Spray drift can creep along the hollow arms of a drone into its electronics bay. Design a stopper for the arm's tube.

The bore is 27 mm. Seen along the tube from its axis, two 7 mm cables pass 6 mm to the left and right and 3 mm up. In one of the four tubes a 2 mm aerial lead also passes, 7.5 mm below the axis; it is bought with a connector on each end. The stopper sits 108 mm from the drone's centre, where the tube is straight and smooth.

There is no pressure, only mist and vibration. It must not chafe the cables, and it should come out again when a cable is changed. 400 a year, all alike.

With only mist to stop, soft closed-cell foam is enough, and it can't chafe the cables. I make a disc 28 mm across and 8 mm thick. In the 27 mm bore it is squeezed by 1 mm, which holds it without glue and presses the foam against the cables, so their holes are cut to size at 7 mm. Between the holes 5 mm of foam remains.

All four discs have the 2 mm hole for the aerial lead, so there is one part to stock. In three tubes that hole stays empty, a small leak that the spray test has to judge.

The disc is flat, so it is laser cut from sheet foam, and the 2 mm hole is punched. The cable holes have no slits, so a new 7 mm cable is drawn through before its plugs go on. The aerial lead can't be: its connectors are already on, and they are thicker than the 2 mm hole. So every disc has a knife cut from the small hole straight down to the rim, 5.5 mm long, drawn 0.2 mm wide. The lead slips in sideways before the disc goes into the tube; the squeeze in the bore presses the cut shut.

The model, in CadQuery:

```python
"""Root bung. Shuts a root tube round its two motor cables and the aerial lead."""

import cadquery as cq

ROOT_D = 30
ROOT_WALL = 1.5
MOTOR_CABLE = 7
BUNG_T = 8
BUNG_GRIP = 1
BUNG_CABLE = (6, 3)
BUNG_AERIAL = (0, -7.5)
AERIAL_LEAD = 2
AERIAL_SLIT = 0.2  # a knife cut, pressed shut in the bore

slit = (
    cq.Workplane("XY")
    .center(BUNG_AERIAL[0], BUNG_AERIAL[1] - ROOT_D / 4)
    .rect(AERIAL_SLIT, ROOT_D / 2)  # out through the rim
    .extrude(BUNG_T)
)

bung = (
    cq.Workplane("XY")
    .circle(ROOT_D / 2 - ROOT_WALL + BUNG_GRIP / 2)
    .pushPoints([(-BUNG_CABLE[0], BUNG_CABLE[1]), BUNG_CABLE])
    .circle(MOTOR_CABLE / 2)
    .pushPoints([BUNG_AERIAL])
    .circle(AERIAL_LEAD / 2)
    .extrude(BUNG_T)
    .cut(slit)
)

result = bung
```
